Please design the lid for a service port in the foot of a robot arm. It stays shut in daily use, and people wipe the foot down, so no screw head should catch a cloth.

The foot is a painted casting. Its skirt is 248 mm across at the bottom and leans inward by 1.5°. It is straight up to 61 mm, then curves in. The port is a round hole of 25 mm, its centre 34 mm above the bottom. At the same height, 17.6° round the skirt to each side, is an M3 thread that points at the foot's axis. The screws are M3 x 8 with button heads, 5.7 across and 1.65 high. Recesses for the foot's bolts begin 40° to each side of the port.

There is no load beyond a knock by hand. We build 50 arms a year.

The lid has to follow a slightly conical skirt. Rolled sheet would need its own tooling for that curve, and 3 mm of sheet would still need its screw seats cut. Printed in PA12 powder, the curve and the seats come in one step, with no mould to pay off over 50 pieces a year. It is painted like the foot.

The panel is 3 mm thick, and its inner face has the skirt's own shape, so it lies flat all round. It is 92 mm wide and runs from 10 to 58 mm above the bottom. That covers the port and both screws, and ends below the point where the skirt curves in. Its corners are rounded to 10 mm.

Both screw holes point at the foot's axis, like the threads. Each head sits in a 6.5 mm counterbore about 1.6 mm deep, which brings it level with the surface. Some 1.4 mm of nylon stays under the head, enough for a lid without load.

The model, in CadQuery:

```python
"""Base panel."""

import math
import cadquery as cq

CLEAR = {2: 2.4, 2.5: 2.9, 3: 3.4, 4: 4.5, 5: 5.5, 6: 6.6, 8: 9, 10: 11}
COUNTERBORE = {3: 6.5, 4: 8, 5: 10, 6: 11, 8: 15}
DRAFT = math.tan(math.radians(1.5))
BASE_D = 248
BASE_SKIRT = 72
PANEL_WIDTH, PANEL_Z, PANEL_HOLES = 92, (10, 58), [(-38, 34), (38, 34)]


def base_skirt(grown):
    """A drafted skirt, as thick as it is grown."""
    foot, top = BASE_D / 2, BASE_D / 2 - BASE_SKIRT * DRAFT
    return (
        cq.Workplane("XZ")
        .polyline([(foot, 0), (foot + grown, 0), (top + grown, BASE_SKIRT), (top, BASE_SKIRT)])
        .close()
        .revolve(360, (0, 0, 0), (0, 1, 0))
        .rotate((0, 0, 0), (0, 0, 1), 180)  # keeps the seam away from the panel
    )


def panel_screw(y, z):
    """A clearance hole square to the skirt, with room for a cap head."""
    angle = y / (BASE_D / 2)
    c, s = math.cos(angle), math.sin(angle)
    seat = BASE_D / 2 + 0.5
    plane = cq.Plane(origin=(seat * c, seat * s, z), xDir=(-s, c, 0), normal=(c, s, 0))
    return (
        cq.Workplane(plane)
        .circle(CLEAR[3] / 2)
        .extrude(5, both=True)
        .union(cq.Workplane(plane).circle(COUNTERBORE[3] / 2).extrude(5))
    )


panel = (
    cq.Workplane("YZ", origin=(100, 0, sum(PANEL_Z) / 2))
    .rect(PANEL_WIDTH, PANEL_Z[1] - PANEL_Z[0])
    .extrude(40)
    .edges("|X")
    .fillet(10)
    .intersect(base_skirt(grown=3))
)
for y, z in PANEL_HOLES:
    panel = panel.cut(panel_screw(y, z))

result = panel
```
